A wheel housing on a travelling gantry has two upright side plates, 12 mm thick with 116 mm between them, under a 20 mm cover whose underside is 120 mm above the plates' lower edge at the housing's inner end. This cross wall is welded in at both ends of the housing to keep the sides square against a side thrust of about 0.8 kN from the wheel. At that inner end it also closes a welded 140 × 140 × 6 box tube, which must be able to breathe while it is welded. The wheel, 220 mm across its flanges, has its axle 157 mm from the nearer face of the inner wall and 148 mm from that of the outer one. The yearly need is 48.

This is a plain rectangle, 116 × 120 mm, that fills the space between the side plates and under the cover. Its two upright edges can then be fillet welded to the plates.

The thrust hardly loads it: 0.8 kN over 116 × 8 mm is below 1 MPa. I choose 8 mm S235 for the welds, because it takes a sound fillet against 12 mm sides. The wheel's flange stays 157 − 110 = 47 mm away from the inner wall and 148 − 110 = 38 mm from the outer one.

A 10 mm hole in the middle lets hot air out of the box tube during welding. Both ends of the housing use the same piece, so there is only one shape to cut and no wrong way to fit it. Laser cutting gives the outline and the vent in one step, and the wall is painted with the truck.

The part in OpenSCAD (millimetres):

```openscad
// Truck bulkhead. Ties the side plates (cheeks) together at both ends of a wheel housing.
// Drawn lying flat about its middle: x runs from side plate to side plate, y points up in the housing, z is the thickness.

$fn = 96;

TRUCK = [140, 140, 6];
CHEEK_T = 12;
CAP_T = 20;
BULKHEAD_T = 8;

eps = 0.01;

module bulkhead() {
    difference() {
        translate([0, 0, BULKHEAD_T / 2])
            cube([TRUCK[0] - 2 * CHEEK_T, TRUCK[1] - CAP_T, BULKHEAD_T], center = true);
        translate([0, 0, -eps])
            cylinder(d = 10, h = BULKHEAD_T + 2 * eps);  // vent
    }
}

bulkhead();
```
